- Fixed half of a cable clamp on a pole-top fuse cutout: an eyebolt pulls the conductor down onto it.
- Conductors are 3.3 to 11 mm across, carry 100 A and may pull with 100 N, straight away from the datum face.
- Datum: the flat copper face that this part stands on. One M10 × 20 bolt comes through that face and reaches 11 to 13 mm beyond it.
- Eyebolt: axis parallel to the datum face and 32 mm from it. Its ring is 22 mm across and 11 mm thick; its M10 shank leaves on the side away from the conductor and takes a lock washer 18.1 mm across and a nut. A saddle 12 mm wide and 35 mm long presses on the conductor.
- The eyebolt must not turn while its nut is tightened.
- Weather: -40 to 55 °C, wet, copper or tinned conductors.
- Two per cutout, so 200,000 a year.

A pocket, a stem and grooves in one small current-carrying piece point to investment casting. CuAl10 bronze is strong enough to be tapped and stands the weather; tin protects the contact faces.

- **Stem:** 16 mm hexagon, so a spanner can hold it against the bolt. Its foot is faced flat for the current, and its section of about 143 mm² carries 0.7 A/mm².
- **Thread:** M10, tapped 18.5 mm right through into the pocket. The bolt reaches 13 mm at most and can't bottom.
- **Pocket:** 14 mm wide and 27 mm long. The 11 mm thick ring slides in it, but at 22 mm across it can't turn, so one spanner tightens the clamp.
- **Grooves:** a V 7 mm wide and 2 mm deep crosses both walls and centres every conductor size.
- **Rim:** the walls thicken from 2.5 to 5.75 mm at the top, to give the conductor broader lands.
- **Floor:** 3 mm, with a 10.6 mm hole for the shank.

The model, in OpenSCAD:

```openscad
// Connector body.

$fn = 96;

STEM_AF = 16;
STEM_L = 15.5;
BOX_END = 44;
BOX_W = 25.5;
BOX_TOP = 9;
NOSE_END = 48.5;
NOSE_W = 19;
BOX_WALL = 3;
WINDOW_W = 14;
BOX_RIM = -2;
BOX_BOTTOM = -13;
GROOVE = [7, 2];
EYE_X = 32;
EYE_SHANK = 10;
BOLT_D = 10;

EDGE_R = 0.8;   // outer edges and the window's mouth
FLOOR_R = 1;    // around the window's floor
STEPS = 12;     // facets of a quarter round
eps = 0.01;

// Corners (x, y, radius) of the +y half, from the stem to the nose.
NOSE = [[STEM_L, NOSE_W / 2, 2], [NOSE_END, NOSE_W / 2, 4]];
BOX = [[STEM_L, BOX_W / 2, 2], [BOX_END, BOX_W / 2, 1.5]];
WINDOW = [[STEM_L + BOX_WALL, WINDOW_W / 2, 2], [NOSE_END - BOX_WALL, WINDOW_W / 2, 2.5]];

// Hull of a turned post in each corner; the post's profile is the child, for radius $r.
module mirrored(half) {
    hull()
        for (i = [0, 1], side = [-1, 1]) {
            $r = half[i][2];
            translate([half[i][0] + (i == 0 ? $r : -$r), side * (half[i][1] - $r), 0])
                rotate_extrude()
                    children();
        }
}

// Quarter round of radius f from angle a0, about (x, z).
function arc(x, z, f, a0) =
    [for (i = [0:STEPS]) let (a = a0 + 90 * i / STEPS) [x + f * cos(a), z + f * sin(a)]];

// Half profile of a post from z0 to z1 with rounded ends.
module post(r, z0, z1, bottom = 0, top = 0) {
    polygon(concat(
        [[0, z0]],
        bottom > 0 ? arc(r - bottom, z0 + bottom, bottom, -90) : [[r, z0]],
        top > 0 ? arc(r - top, z1 - top, top, 0) : [[r, z1]],
        [[0, z1]]
    ));
}

module window() {
    mirrored(WINDOW)
        post($r, BOX_BOTTOM + BOX_WALL, BOX_TOP + eps, bottom = FLOOR_R);

    // rounded mouth
    for (i = [0:STEPS - 1]) {
        a = 90 * i / STEPS;
        b = 90 * (i + 1) / STEPS;
        z_a = BOX_TOP - EDGE_R * (1 - sin(a));
        z_b = BOX_TOP - EDGE_R * (1 - sin(b));
        out_a = EDGE_R * (1 - cos(a));
        out_b = EDGE_R * (1 - cos(b));
        mirrored(WINDOW)
            polygon([
                [0, z_a],
                [$r + out_a, z_a],
                [$r + out_b, z_b],
                [$r + out_b, BOX_TOP + eps],
                [0, BOX_TOP + eps]
            ]);
    }
}

module stem() {
    rotate([90, 0, 90])
        linear_extrude(STEM_L + 1)
            circle(r = STEM_AF / 2 / cos(30), $fn = 6);
}

// the conductor's groove
module groove() {
    rotate([90, 0, 0])
        linear_extrude(2 * BOX_W, center = true)
            polygon([
                [EYE_X - GROOVE[0] / 2, BOX_TOP],
                [EYE_X, BOX_TOP - GROOVE[1]],
                [EYE_X + GROOVE[0] / 2, BOX_TOP],
                [EYE_X + GROOVE[0] / 2, BOX_TOP + 1],
                [EYE_X - GROOVE[0] / 2, BOX_TOP + 1]
            ]);
}

difference() {
    union() {
        mirrored(NOSE)
            post($r, BOX_BOTTOM, BOX_TOP, bottom = EDGE_R, top = EDGE_R);
        mirrored(BOX)
            post($r, BOX_RIM, BOX_TOP, top = EDGE_R);
        stem();
    }
    window();
    groove();
    translate([EYE_X, 0, BOX_BOTTOM - eps])
        cylinder(d = EYE_SHANK + 0.6, h = BOX_WALL + 2 * eps);
    translate([-eps, 0, 0])
        rotate([90, 0, 90])
            cylinder(d = BOLT_D, h = STEM_L + BOX_WALL + 2 * eps);
}
```
